- Leads spirit from a tank to two wicks under a toy boiler. Datum: the tube's front end, on its axis; it lies level.
- Two upright wick tubes, 6.5 mm outside, enter from above at 6.5 and 20.5 mm. They end 0.8 mm above the axis, so that spirit can pass beneath.
- Front: closed by a plug that reaches 3 mm in.
- Rear: enters the round wall of the tank's sump, whose outside is at 44.9 mm and which is 0.8 mm thick. Plug and sump hole are made to suit.
- Above: a plate's edge is 4.8 mm over the axis at 33 to 34 mm; an axle's underside is 6.3 mm over it at 40.5 mm; the underside of the sump's bracket is 4.3 mm over it from 43.8 mm to the sump.
- All joints are permanent and must hold spirit. Flames burn 40 mm above.
- 300 a year.

The sump's bracket allows a tube of at most 8.6 mm, and the 6.5 mm wick tubes must fit inside it. Stock brass tube, 8 mm outside with a 0.5 mm wall, does both: it passes 0.3 mm under the bracket and 0.8 mm under the plate, and its 7 mm bore takes the ends of the wick tubes.

C260 brass resists spirit and can be silver brazed, which matters near flames that would melt soft solder.

The length is 48 mm. That carries the rear end through the sump's round wall and more than 1 mm beyond it all round, enough for a sound joint.

Each wick tube gets a 6.6 mm hole in the top only, so the floor stays whole and carries the spirit. The first hole begins 3.2 mm from the front, just clear of the plug. Between the holes 7.4 mm of full tube remains. Both are drilled in a jig, so the wick tubes stand upright and in line.

The part in OpenSCAD (millimetres):

```openscad
// Feed tube. The origin is its front end, on the axis; z runs to the rear, and +X is up.

$fn = 96;

SOLDER = 0.1;
FRONT_SPACER = [7.5, 19.7];
FEED_D = 8;
FEED_WALL = 0.5;
FEED_L = 48;
FEED_X = FRONT_SPACER[0] + FEED_D / 2;
WICKS = [18, 32];
WICK_TUBE_D = 6.5;

difference() {
    linear_extrude(FEED_L)
        difference() {
            circle(d = FEED_D);
            circle(r = FEED_D / 2 - FEED_WALL);
        }

    // wick tube holes, through the +X wall only
    for (x = WICKS)
        translate([0, 0, x - FEED_X])
            rotate([0, 90, 0])
                cylinder(h = FEED_D, d = WICK_TUBE_D + SOLDER);
}
```
